Each end of a motor's stator stack needs a cap that insulates it and shapes the coils' end turns, 40,000 a year in all. The stack has a 30 mm bore and twelve teeth 4 mm wide. Its slots are 2 mm wide at the mouth, then widen from 4.6 mm at radius 16.3 to 9.0 mm at 24.5. Notches 1.2 mm wide on the diagonals have round ends centred at radius 25.7. The surrounding frame is bored 54 mm at one end and 53 mm at the other, where one notch, 3 mm wide and 2 mm deep from the stack's face, must clock the stack at the top. End turns build up 1.6 mm at radius 17.7 and 3.1 mm at 23.3. At one end a circuit board of 53.2 mm must sit clear of them, clocked by 3.3 mm notches at 30°, 150° and 270°. A rotor of 29 mm turns inside. Varnish is baked at 150 °C.

The cap has to hold wire tension, insulate and survive the bake, so it is moulded in flame-retardant PBT with 30% glass. One shape serves both ends, which needs one mould.

A 2.2 mm floor repeats the stack's slots. At each tooth's tip a fence rises to 4.2 mm. The end turns beside it reach 2.2 + 1.6 = 3.8 mm, so they cannot slip into the bore. The outer rim is 6.5 mm high. The tallest turns reach 5.3 mm, so a board resting on the rim clears them by 1.2 mm. Three tabs, 3 mm wide, clock the board.

Below, four tapered pegs enter the stack's notches. A 2.9 mm lug reaches to radius 26.9 and drops into the frame's notch.

The underside is flat apart from the pegs and forms the parting face. A flat 0.4 mm deep on the rim takes the gate, so its stub stays clear of the frame.

The part in CadQuery (millimetres):

```python
"""End insulator."""

import math
import cadquery as cq

DRAFT = 0.6
SLOTS = 12
STATOR_BORE = 30
HALF_PITCH = 180 / SLOTS
TOOTH_W, SLOT_MOUTH, SLOT_NECK, SLOT_BOTTOM, SLOT_R = 4, 2, 16.3, 24.5, 0.55
PEG_CIRCLE_R = 25.7
PEG_D = 1
PEG_H = 1.5
INSULATOR_R, INSULATOR_T, RIM_T, RIM_H, FENCE_H = 26.3, 2.2, 1.4, 6.5, 4.2
LUG_W = 2.9
LUG_R = 26.9
LUG_H = 1.5
TAB_W, TAB_H, TAB_ANGLES = 3, 1.2, (30, 150, 270)  # they clock the winding board
INSULATOR_GATE_FLAT = 0.4  # on its rim: the gate's stub stays clear of the frame


def slope(angle):
    return math.tan(math.radians(angle))


def slot_half_width(r):
    """Half a slot's width, r from the axis along its middle."""
    return r * slope(HALF_PITCH) - TOOTH_W / 2 / math.cos(math.radians(HALF_PITCH))


def slots():
    neck, bottom = slot_half_width(SLOT_NECK), slot_half_width(SLOT_BOTTOM)
    mouth_r = STATOR_BORE / 2 - 1
    mouth = (
        cq.Workplane("XY")
        .box(SLOT_NECK - mouth_r, SLOT_MOUTH, FENCE_H, centered=(False, True, False))
        .translate((mouth_r, 0, 0))
    )
    slot = (
        cq.Workplane("XY")
        .polyline([(SLOT_NECK, -neck), (SLOT_BOTTOM, -bottom), (SLOT_BOTTOM, bottom), (SLOT_NECK, neck)])
        .close()
        .extrude(FENCE_H)
        .edges("|Z and <X").fillet(0.25)
        .edges("|Z and >X").fillet(SLOT_R)
        .union(mouth)
        .val()
    )
    return cq.Workplane("XY").polarArray(0, 0, 360, SLOTS).eachpoint(lambda loc: slot.moved(loc))


rim, fence = INSULATOR_R - RIM_T, STATOR_BORE / 2 + 0.2

# A fence at each tooth's tip keeps the end turns out of the bore
insulator = (
    cq.Workplane("XZ")
    .polyline([
        (fence - 0.05, 0),
        (INSULATOR_R, 0),
        (INSULATOR_R - 0.12, RIM_H),
        (rim + 0.1, RIM_H),
        (rim, INSULATOR_T),
        (SLOT_NECK, INSULATOR_T),
        (SLOT_NECK - 0.08, FENCE_H),
        (fence + 0.05, FENCE_H),
    ])
    .close()
    .revolve(360, (0, 0, 0), (0, 1, 0))
    .edges("%CIRCLE")
    .filter(lambda e: abs(e.radius() - rim) < 0.01)
    .fillet(0.4)
    .cut(slots())
)

tabs = (
    cq.Workplane("XY", origin=(0, 0, RIM_H))
    .polarArray(INSULATOR_R - RIM_T / 2, TAB_ANGLES[0], 360, len(TAB_ANGLES))
    .rect(RIM_T - 0.5, TAB_W)
    .extrude(TAB_H, taper=2)
)

lug = (
    cq.Workplane("XY")
    .center(0, INSULATOR_R)
    .rect(LUG_W, RIM_T)
    .extrude(LUG_H, taper=3)
    .intersect(cq.Workplane("XY").circle(LUG_R).extrude(LUG_H, taper=3))
)

peg = cq.Solid.makeCone(PEG_D / 2 - 0.1, PEG_D / 2, PEG_H, cq.Vector(0, 0, -PEG_H))
pegs = (
    cq.Workplane("XY")
    .polarArray(PEG_CIRCLE_R, 45, 360, 4)
    .eachpoint(lambda loc: peg.moved(loc))
)

gate_flat = (
    cq.Workplane(cq.Plane(
        origin=(INSULATOR_R - INSULATOR_GATE_FLAT, 0, 0),
        xDir=(0, 1, 0),
        normal=(1, 0, slope(DRAFT)),
    ))
    .rect(20, 20)
    .extrude(2)
)

result = insulator.union(tabs).union(lug).union(pegs).cut(gate_flat)
```
